Small contact piece for the back of an ionizer's plug-in nozzle, 50,000 a year. It holds a 1 mm tungsten needle, plugs the nozzle's bore and meets a spring tongue at ±7 kV and 40 µA.

Zero is the nozzle's rear face, with outward toward the tongue. The bore is 2.72 mm at the face and narrows to 2.64 mm at 3.8 mm depth. An air hole's edge lies 4.2 mm deep and must stay open. The needle's rear end belongs 1 mm deep, and it will be crimped.

The tongue is 3 mm wide and presses with about 0.6 N when held 1.4 mm outside the face. The nozzle turns 60° under it at each change. The seal bore round all this is 7.55 mm. Air at 0.5 MPa in the nozzle must not get past, so the piece will be bonded in.

A round piece with a collar and a shallow hole is what cold heading makes from wire without waste, and C260 brass is ductile enough to be headed and then crimped. Nickel plating protects the contact.

The collar, 3.8 mm across, sets the depth on the nozzle's face. Behind it a cone rises to a 1 mm flat at 1.4 mm, so the tongue rides near the axis and hardly rubs as the nozzle turns.

The 2.6 mm body fills the bore for 1.8 mm. Air pushes it with about 3 N against some 15 mm² of glue, only 0.2 MPa. Further in it narrows to a 1.9 mm barrel, which leaves room for spare glue and a 0.425 mm wall that crimps easily.

The needle's hole is 3 mm deep and 1.05 mm wide, measured after plating. A 1 mm hole would be the needle's own size, with no clearance to slip it in before crimping. The barrel ends at 4 mm, 0.2 mm short of the air hole.

CAD program (CadQuery, mm):

```python
"""Terminal. Its origin is under the collar. The needle is crimped in the thin barrel, round which spare glue finds room"""

import cadquery as cq

STEM_END = 14
NEEDLE_D = 1
NEEDLE_HOLE = NEEDLE_D + 0.05  # after plating, so that the needle slips in before crimping
NEEDLE_TIP = -9
NEEDLE_L = 22
TERMINAL_D, TERMINAL_SEAT, TERMINAL_IN, BARREL_D, TERMINAL_COLLAR, TERMINAL_OUT = 2.6, 1.8, 4, 1.9, 3.8, 1.4
NEEDLE_FLOOR = NEEDLE_TIP + NEEDLE_L - STEM_END
TERMINAL = [(0, NEEDLE_FLOOR), (NEEDLE_HOLE / 2, NEEDLE_FLOOR), (NEEDLE_HOLE / 2, -TERMINAL_IN), (BARREL_D / 2, -TERMINAL_IN), (BARREL_D / 2, -TERMINAL_SEAT - 0.6),
            (TERMINAL_D / 2, -TERMINAL_SEAT), (TERMINAL_D / 2, 0), (TERMINAL_COLLAR / 2, 0), (TERMINAL_COLLAR / 2, 0.6), (0.5, TERMINAL_OUT), (0, TERMINAL_OUT)]


def turned(outline):
    """Revolves an outline of (radius, height) about z."""
    return cq.Workplane("XZ").polyline(outline).close().revolve(360, (0, 0), (0, 1))


terminal = turned(TERMINAL)

result = terminal
```
